Design a folding toy quadcopter's main body, 200,000 a year, for dry outdoor use. Measure x from the middle, y aft from 97 mm behind the front hinges, z up.

The front arms turn 125° about (±25, −97) on 5.75 mm bores, undersides at z 31.3. Two 0.6 mm teeth under each must hold it at both ends, pressed down with 13 N; thrust lifts it with 0.95 N, 97 mm out. A battery 30 wide and 14.5 high slides in from the tail at z 6.2, onto a plug at y −78. The belly cover meets the body at z 6, with screws at (±10, −84). The top shell meets it at z 38, with screws at the hinges and at (±18.5, −133); behind y −42 its edge drops to z 12.7, outside the battery's tunnel. The main board rests at z 27 on (±13, −92) and (±13, −14). A camera pod's cheeks hang at x ±11.3 from y −98. A 26 x 22 video module and two light boards lie in the nose.

One piece has to locate the arms, battery, boards and camera, so I mould it in ABS, open above and below. The battery tunnel is 30.5 mm wide under a 1.1 mm deck. Ribs narrow it to about 30.1 mm near the plug, so the pack is centred before the contacts meet. A short web behind the plug takes the push.

Each front arm turns on a hollow 5.6 mm post. The top shell's screw passes up inside it, so one feature is both pivot and fixing. Thrust bends it with 0.95 x 97 = 92 N·mm, about 6 MPa. The floor round it has seats for the arm's detent teeth at both ends of the swing, with a pad beneath where they thin it. A kerb stops the folded arm, and a thickened wall the open one.

Posts carry the main board and the light boards. The video module stands on ribs 2 mm above five air slots. Slots in the front wall take the cheeks, backed by ribs.

CAD program (FreeCAD, mm):

```python
"""Lower shell."""

import math
import FreeCAD as App
import Part
from FreeCAD import Vector

WALL = 1.1
DRAFT = 1
SCREW_L = 5
PILOT_D, BOSS_D, CLEAR_D, SINK_D = 1.3, 3.7, 1.9, 3.6
KEEL = 6  # lower edge of the battery tunnel, and top of the belly cover
ROOF = 21  # top of the tunnel
DECK = ROOF + WALL
HEAD = 30  # underside of the nose and shoulders
RIM = 38  # seam between the shells
SHELF = 1.3  # floors that the arms lie on
SKIRT = 12.7  # lower edge of the top shell at the tail
SHELL_PLAN = [(0, -153.5, 90), (19.3, -151.5, 2), (28.2, -141, 4), (30.7, -120, 60), (31.8, -93.5, 2), (21.7, -82, 8), (20.8, -11, 4), (17, -6, 3)]
TAIL_Y, STEP_Y, STEP_LEAN = -7, -42, 5  # the seam drops from RIM to SKIRT at STEP_Y
CHEST_Y = -98  # front wall of the tunnel
TUNNEL_X, FLANK_X, WAIST_X = 15.25, 16.5, 18.8
SKIRT_LEAN = 1.5
CHIN_LEAN = 8
NOSE_SCREW, NOSE_SEAT = (18.5, -133), 36
HINGE_X, FRONT_HINGE_Y = 25, -97
ARM_L = 97
ARM_OFFSET = 3.5
ARM_W = 10
FRONT_SWING = 125
FRONT_ARM_Z = HEAD + SHELF
POST_D = 5.6
EYE_R = 6.3
FRONT_POST_TOP = RIM + 0.1
CUP_R = 9.8
CUP_NOSE = 11.8
TOOTH_RS, TOOTH_W, TOOTH_H, TOOTH_FLANK, TOOTH_WAY, SEAT_PLAY, SEAT_PAD = (3.4, 5.5), 2, 0.6, 45, 117, 0.03, 0.35
KERB_ALONG, KERB_T, KERB_H = (3.5, 10.5), 2, 1.6
TILT_Y = -113
CHEEK_X = 11.3
CHEEK_R = 8
CHEEK_TAIL_T = 2.6
FLEX_END = 12.5
FLEX_SLOT_Y = -125
PACK_W = 30
PACK_SEAM = 9.8
PACK_Y, PACK_Z = -78, KEEL + 0.2
SOCKET = (10, 5.5, 4.5)
BOARD_Z = 27
BOARD_SCREWS = [(x, y) for x in (-13, 13) for y in (-92, -14)]
LED_BOARD = (40, 6, 0.8)
LED_HOLE = 15.5
STRIP_BOARD, NOSE_BOARD = (0, -118.5, 37.5), (0, -143, 36)
VIDEO, VIDEO_Y, VIDEO_Z = (26, 22, 0.8), -118.5, HEAD + SHELF + 2
BELLY_SCREW, BELLY_SEAT = (10, -84), KEEL + 0.2


def tan(degrees):
    return math.tan(math.radians(degrees))


def polar(radius, degrees):
    return Vector(radius * math.cos(math.radians(degrees)), radius * math.sin(math.radians(degrees)), 0)


def both_sides(half):
    """The corners of a left half, followed by their mirror images."""
    return half + [(-x, y, r) for x, y, r in reversed(half) if x]


def belt(circles):
    """An outline stretched anticlockwise round circles (x, y, radius); a negative radius is a hollow."""
    return lambda grow: [(Vector(x, y, 0), r + grow) for x, y, r in circles]


def rounded(corners):
    """An outline through corners (x, y, radius)."""
    if sum(a[0] * b[1] - b[0] * a[1] for a, b in zip(corners, corners[1:] + corners[:1])) < 0:
        corners = corners[::-1]
    points = [Vector(x, y, 0) for x, y, _ in corners]

    def circles(grow):
        out = []
        for k, (point, corner) in enumerate(zip(points, corners)):
            a, b = (point - points[k - 1]).normalize(), (points[(k + 1) % len(points)] - point).normalize()
            mitre, way = Vector(a.y + b.y, -a.x - b.x, 0) * (1 / (1 + a.dot(b))), math.copysign(1, a.cross(b).z)
            radius = way * max(corner[2] + way * grow, 0.2) if corner[2] else 0
            out.append((point + mitre * (grow - radius), radius))
        return out

    return circles


def oblong(x0, x1, y0, y1, radius=0):
    return rounded([(x0, y0, radius), (x1, y0, radius), (x1, y1, radius), (x0, y1, radius)])


def centred(width, length, radius=0):
    return oblong(-width / 2, width / 2, -length / 2, length / 2, radius)


def normals(circles):
    """The outward direction, in degrees, of the tangent that leaves each circle."""
    pairs = zip(circles, circles[1:] + circles[:1])
    return [math.degrees(math.atan2((b - a).y, (b - a).x) - math.acos((r - s) / (b - a).Length)) for (a, r), (b, s) in pairs]


def section(outline, z, grow=0):
    """The outline as a wire at height z, grown all round."""
    circles, edges, up = outline(grow), [], Vector(0, 0, z)
    ways = normals(circles)
    for k, (centre, radius) in enumerate(circles):
        come, go, (following, its_radius) = ways[k - 1], ways[k], circles[(k + 1) % len(circles)]
        if radius:
            turn = (go - come) % 360 if radius > 0 else -((come - go) % 360)
            edges.append(Part.Arc(*[centre + polar(radius, come + turn * f) + up for f in (0, 0.5, 1)]).toShape())
        edges.append(Part.LineSegment(centre + polar(radius, go) + up, following + polar(its_radius, go) + up).toShape())
    return Part.Wire(edges)


def tapered(outline, *levels):
    """A ruled loft of one outline through levels (z, grow)."""
    return Part.makeLoft([section(outline, z, grow) for z, grow in sorted(levels)], True, True)


def drafted(outline, z0, z1, draft=DRAFT, grow=0):
    """An outline drawn out from z0 to z1, narrowing by the draft."""
    return tapered(outline, (z0, grow), (z1, grow - abs(z1 - z0) * tan(draft)))


def pin(d, z0, z1, draft=DRAFT):
    """A round boss or core pin, d across at z0, narrowing by the draft toward z1."""
    base, way, height = Vector(0, 0, z0), Vector(0, 0, math.copysign(1, z1 - z0)), abs(z1 - z0)
    if draft:
        return Part.makeCone(d / 2, d / 2 - height * tan(draft), height, base, way)
    return Part.makeCylinder(d / 2, height, base, way)


def pair(x, y):
    return [(x, y), (-x, y)]


def copies(shape, points):
    """The shape at each of the points (x, y)."""
    return [shape.translated(Vector(x, y, 0)) for x, y in points]


SHELL = rounded(both_sides(SHELL_PLAN))
ARM_IN, ARM_OUT = ARM_OFFSET - ARM_W / 2, ARM_OFFSET + ARM_W / 2
ARM = belt([
    (0, 0, EYE_R), (ARM_OUT - 10, 9, 10), (ARM_OUT + 6, ARM_L - 12, -6), (ARM_OFFSET, ARM_L, CUP_R), (ARM_OFFSET, ARM_L + CUP_NOSE - 6.8, 6.8),
    (ARM_OFFSET, ARM_L, CUP_R), (ARM_IN - 6, ARM_L - 12, -6), (ARM_IN - 20, 22, -20),
])


def hinge(side):
    """Where a front arm turns."""
    return Vector(side * HINGE_X, FRONT_HINGE_Y, 0)


def ahead_of_step(shift=0):
    """All that lies under the seam and ahead of the place where it drops."""
    corners = [(-200, -30), (STEP_Y + shift + (RIM + 30) * tan(STEP_LEAN), -30), (STEP_Y + shift, RIM), (-200, RIM)]
    profile = Part.makePolygon([Vector(-70, y, z) for y, z in corners + corners[:1]])
    return Part.Face(profile).extrude(Vector(140, 0, 0))


TUNNEL = oblong(-TUNNEL_X, TUNNEL_X, CHEST_Y + WALL + 0.2, 5)


def swung(swing, x, y):
    """Where a point of a left-hand arm lies when the arm is open."""
    return App.Rotation(Vector(0, 0, 1), -swing).multVec(Vector(x, y, 0))


def arm_window(side, z0, z1):
    """The room that an arm sweeps through a wall. Its leading edge is the stop of the open arm."""
    back = -5.2
    corners = [swung(FRONT_SWING, ARM_OUT + 0.02, 8), swung(FRONT_SWING, ARM_OUT + 0.02, 24), Vector(26, 16, 0), Vector(back, 17, 0), Vector(back, 4, 0)]
    outline = rounded([(side * p.x, p.y, 0) for p in corners])
    return tapered(outline, (z0, 0), (z1, (z1 - z0) * tan(3))).translated(hinge(side))


def buttress(side):
    """Thickens the wall where the open arm bears on it."""
    return drafted(oblong(side * 3.4, side * 9, -17, -10), HEAD, RIM + 1, 0.6).translated(hinge(side))


def kerb(hand):
    """The plan of the low wall that the folded arm lies against."""
    way = normals(ARM(0))[-1]
    corners = [polar(EYE_R + 0.02 + out, way) + polar(KERB_ALONG[end], way - 90) for out, end in ((0, 0), (0, 1), (KERB_T, 1), (KERB_T, 0))]
    return rounded([(hand * p.x, p.y, 0.3) for p in corners])


def tub(inset, rear_y, z0=KEEL, z1=HEAD + 0.5):
    """The middle of the fuselage: upright beside the tunnel, flaring above the deck."""
    flank = [(KEEL, FLANK_X + 0.1), (DECK, FLANK_X + 0.3), (z1, FLANK_X + 0.3 + (WAIST_X - FLANK_X) * (z1 - DECK) / (HEAD - DECK))]
    return Part.makeLoft(
        [section(oblong(-x, x, CHEST_Y - (z - KEEL) * tan(0.7), rear_y), z, -inset) for z, x in flank if z >= z0], True, True)


def teeth(hand, turn=0, z=0, grow=0):
    """The two teeth under an eye, turned as the arm opens."""
    tooth = drafted(oblong(*TOOTH_RS, -TOOTH_W / 2, TOOTH_W / 2), 0, -TOOTH_H - grow, TOOTH_FLANK, grow=grow)
    start = hand * (TOOTH_WAY - turn)
    return [tooth.rotated(Vector(0, 0, 0), Vector(0, 0, 1), way).translated(Vector(0, 0, z)) for way in (start, start + 180)]


def hinge_seat(shell, side):
    """Adds to a floor what an arm turns on: the hollow post, the kerb, and the seats of the teeth, folded and open, with a pad under them."""
    floor, top = FRONT_ARM_Z, FRONT_POST_TOP
    solids = [
        drafted(belt([(0, way * 2, 4.4) for way in (1, -1)]), floor - SHELF, floor - SHELF - SEAT_PAD, 40),
        pin(POST_D, floor - 0.3, top - 0.3, 0.6),
        pin(POST_D - 0.14, top - 0.3, top, 40),
        drafted(kerb(side), floor - SHELF + 0.1, floor + KERB_H, 0.6),
    ]
    hollows = [
        pin(SINK_D, floor - SHELF - SEAT_PAD, top - WALL, 0.6),
        pin(CLEAR_D, floor - SHELF, top, 0),
    ]
    for turn in (0, FRONT_SWING):
        hollows += teeth(side, turn, floor, SEAT_PLAY)
    shell = shell.fuse([s.translated(hinge(side)) for s in solids])
    return shell.cut([s.translated(hinge(side)) for s in hollows])


def behind_tail():
    """All behind the leaning end of the tunnel."""
    return drafted(oblong(-60, 60, TAIL_Y + 0.8, 60), DECK + 0.1, -25, -3)


chin = (RIM - HEAD - 1) * tan(CHIN_LEAN)

tail = drafted(oblong(-FLANK_X - 0.2, FLANK_X + 0.2, STEP_Y - 4, TAIL_Y + 2), KEEL, DECK)
tail = tail.cut(ahead_of_step(-0.1)).cut(behind_tail())

# closes the step of the seam
bulkhead = drafted(SHELL, SKIRT, RIM, SKIRT_LEAN, grow=(RIM - SKIRT) * tan(SKIRT_LEAN))
bulkhead = bulkhead.common(ahead_of_step(-0.1)).cut(ahead_of_step(-0.1 - WALL))

shell = tapered(SHELL, (HEAD, -chin - 0.8), (HEAD + 1, -chin), (RIM, 0))
shell = shell.fuse(tub(0, STEP_Y + 5)).common(ahead_of_step(-0.1))
shell = shell.fuse([bulkhead, tail]).removeSplitter()

cavity = tapered(SHELL, (HEAD + SHELF, -chin - WALL), (RIM + 0.5, 0.07 - WALL))
cavity = cavity.fuse(tub(WALL, STEP_Y + 8, DECK, HEAD + SHELF + 0.5))
cavity = cavity.cut([buttress(side) for side in (1, -1)])
shell = shell.cut(cavity)
for side in (1, -1):
    shell = shell.cut(arm_window(side, HEAD + SHELF, RIM + 1))
    shell = hinge_seat(shell, side)

# Battery tunnel, with the wall that carries the connector and the slots for the camera's cheeks
shell = shell.cut(drafted(TUNNEL, ROOF, KEEL - 1, -0.6))
shell = shell.fuse(drafted(oblong(-TUNNEL_X - 0.5, TUNNEL_X + 0.5, PACK_Y - 1.4, PACK_Y - 0.1), ROOF + 0.2, KEEL + 2, 0.6))
shell = shell.cut(drafted(oblong(-SOCKET[0] / 2, SOCKET[0] / 2, PACK_Y - 3, PACK_Y + 2), PACK_Z + PACK_SEAM + 0.1, KEEL, -0.6, grow=0.05))
shell = shell.fuse(drafted(oblong(-0.75, 0.75, PACK_Y - 8.9, PACK_Y - 4.55), ROOF + 0.2, PACK_Z + PACK_SEAM - SOCKET[2], 0.6))  # takes the push of the pack on the connector
for side in (1, -1):
    guide = [(TUNNEL_X + 0.5, 0), (PACK_W / 2 + 0.03, 0), (PACK_W / 2 + 0.03, 7), (TUNNEL_X + 0.5, 21)]  # centres the pack before its socket meets the blades
    tail_x = CHEEK_X + CHEEK_TAIL_T
    shell = shell.fuse([
        drafted(rounded([(side * x, PACK_Y - 0.5 + y, 0) for x, y in guide]), ROOF + 0.2, KEEL + 5, 0.6),
        drafted(oblong(side * (tail_x - 0.05), side * (tail_x + 1.8), TILT_Y + CHEEK_R + 0.1, CHEST_Y + 0.5), HEAD + 0.3, KEEL + 1, 0.6),  # backs a cheek
    ])
    shell = shell.cut(drafted(oblong(side * CHEEK_X, side * tail_x, CHEST_Y - 8, CHEST_Y + 2), ROOF, KEEL - 1, -0.6, grow=0.05))
shell = shell.fuse(copies(pin(5, ROOF + 0.5, BELLY_SEAT + WALL, 1.5), pair(*BELLY_SCREW)))
shell = shell.cut(copies(pin(PILOT_D, KEEL, BELLY_SEAT + SCREW_L + 0.8, 0), pair(*BELLY_SCREW)))
shell = shell.cut(copies(pin(3, DECK, BELLY_SEAT + SCREW_L + 2, 1.5), pair(*BELLY_SCREW)))

# Deck: lightening holes, the slot for the leads, and the main board's posts
holes = [(9 * i, -46 + 11 * j) for i in (-1, 0, 1) for j in (-2, -1, 0, 1, 2)]
shell = shell.cut(copies(pin(6, ROOF - 0.5, DECK + 0.5, 0), holes))
shell = shell.cut(drafted(oblong(-10.5, 10.5, CHEST_Y + 1.5, -89, 0.8), ROOF - 0.5, DECK + 0.5, 0))
shell = shell.fuse(copies(pin(BOSS_D + 0.1, DECK - 0.3, BOARD_Z), BOARD_SCREWS))
shell = shell.cut(copies(pin(PILOT_D, BOARD_Z, DECK + 0.1, 0), BOARD_SCREWS))
for side in (1, -1):
    # ribs that line the top shell up
    rib = drafted(oblong(side * 18, side * 19.9, -0.75, 0.75), HEAD + 0.6, RIM + 1.2, 0.6)
    shell = shell.fuse(copies(rib, [(0, -54), (0, -70)]))

# Nose: screw wells, posts of the light boards, the slot for the camera's flex, and air inlets under the video module, which stands on two ribs
shell = shell.fuse(copies(pin(SINK_D + 2.1, HEAD + 0.5, NOSE_SEAT), pair(*NOSE_SCREW)))
shell = shell.cut(copies(pin(SINK_D, HEAD, NOSE_SEAT - WALL), pair(*NOSE_SCREW)))
shell = shell.cut(copies(pin(CLEAR_D, HEAD, NOSE_SEAT, 0), pair(*NOSE_SCREW)))
for (x, y, z), along in ((STRIP_BOARD, (0, LED_HOLE)), (NOSE_BOARD, (LED_HOLE, 0))):
    posts = [(x + way * along[0], y + way * along[1]) for way in (1, -1)]
    shell = shell.fuse(copies(pin(2.8, HEAD + 0.5, z), posts) + copies(pin(1.4, z, z + LED_BOARD[2] + 0.4, 0), posts))
flex_slot = drafted(centred(FLEX_END + 1.5, 2.4, 1), HEAD - 0.5, HEAD + SHELF + 0.5, 0)
shell = shell.cut(copies(flex_slot, [(0, FLEX_SLOT_Y)]))
inlet = drafted(centred(1.6, 13, 0.7), HEAD - 0.5, HEAD + SHELF + 0.5, 0)
shell = shell.cut(copies(inlet, [(x, VIDEO_Y + 3.5) for x in (-8, -4, 0, 4, 8)]))
for side in (1, -1):
    ends = [(0, VIDEO_Y - 7), (0, VIDEO_Y + 7)]
    shell = shell.fuse(drafted(oblong(side * (VIDEO[0] / 2 - 1.6), side * (VIDEO[0] / 2 - 0.2), VIDEO_Y - 9, VIDEO_Y + 9), HEAD + 0.5, VIDEO_Z))
    shell = shell.fuse(copies(drafted(oblong(side * (VIDEO[0] / 2 - 1), side * (VIDEO[0] / 2 + 1.5), -0.6, 0.6), HEAD + 0.5, VIDEO_Z), ends))
    shell = shell.fuse(copies(drafted(oblong(side * (VIDEO[0] / 2 + 0.15), side * (VIDEO[0] / 2 + 1.45), -0.55, 0.55), VIDEO_Z, VIDEO_Z + 1.2), ends))

result = shell.removeSplitter()
Part.show(result)
```
